A sheet-steel box covers the cable plugs behind a small robot. Its side has a hand opening, which needs a removable closure.

- Datum: the box's front edge at table height, measured back and up.
- The opening runs from 74 to 160 mm back and from 16 to 42 mm up.
- Four M5 nuts are fixed in the box wall, 64 and 171 mm back, at heights 13 and 44.5 mm. Their threads are open to the outside.
- The wall is flat from 3 to 58 mm up, and 185 mm long.
- It carries no load except knocks from hands and bags, stands indoors in the dry, and is in full view.
- Service staff take it off with a hex key.
- Needed: 200 a year.

A flat plate does this job, so I laser cut it from 1.5 mm DC01 sheet and paint it. It needs no bend, because the box wall behind it is flat and gives it support all round the opening.

The plate is 134 x 49 mm. It overlaps the opening by at least 22 mm at the ends and 11 mm above and below, which leaves room for the screws outside the opening. It spans heights 5 to 54 mm, clear of the bends of the box.

The four holes are 5.5 mm for M5, so the lid still goes on when the nuts sit a little off. The lowest holes lie 8 mm from the edge, which leaves 3.2 mm beside a 9.5 mm button head. The corners have a 3 mm radius, as hands pass them.

The model, in FreeCAD:

```python
"""Box lid.

x = 0 is the middle of the box, y runs back and is 134 at the box's front edge, and z is the height above the table.
"""

import FreeCAD as App
import Part
from FreeCAD import Vector

CLEAR = {1.6: 1.8, 2: 2.4, 2.5: 2.9, 3: 3.4, 4: 4.5, 5: 5.5, 6: 6.6}
RIGHT = Vector(1, 0, 0)

BOX_THICK = 1.5
BOX_HALF = 52
LID_SPAN, LID_CORNER = (182, 316, 5, 54), 3
LID_SCREWS = [Vector(BOX_HALF + BOX_THICK, y, z) for y in (198, 305) for z in (13, 44.5)]

y0, y1, z0, z1 = LID_SPAN
lid = Part.makeBox(BOX_THICK, y1 - y0, z1 - z0, Vector(BOX_HALF, y0, z0))
corners = [e for e in lid.Edges if abs(e.Length - BOX_THICK) < 1e-6]
lid = lid.makeFillet(LID_CORNER, corners)

holes = [Part.makeCylinder(CLEAR[5] / 2, BOX_THICK + 2, p + RIGHT, -RIGHT) for p in LID_SCREWS]
lid = lid.cut(holes)

result = lid
Part.show(result)
```
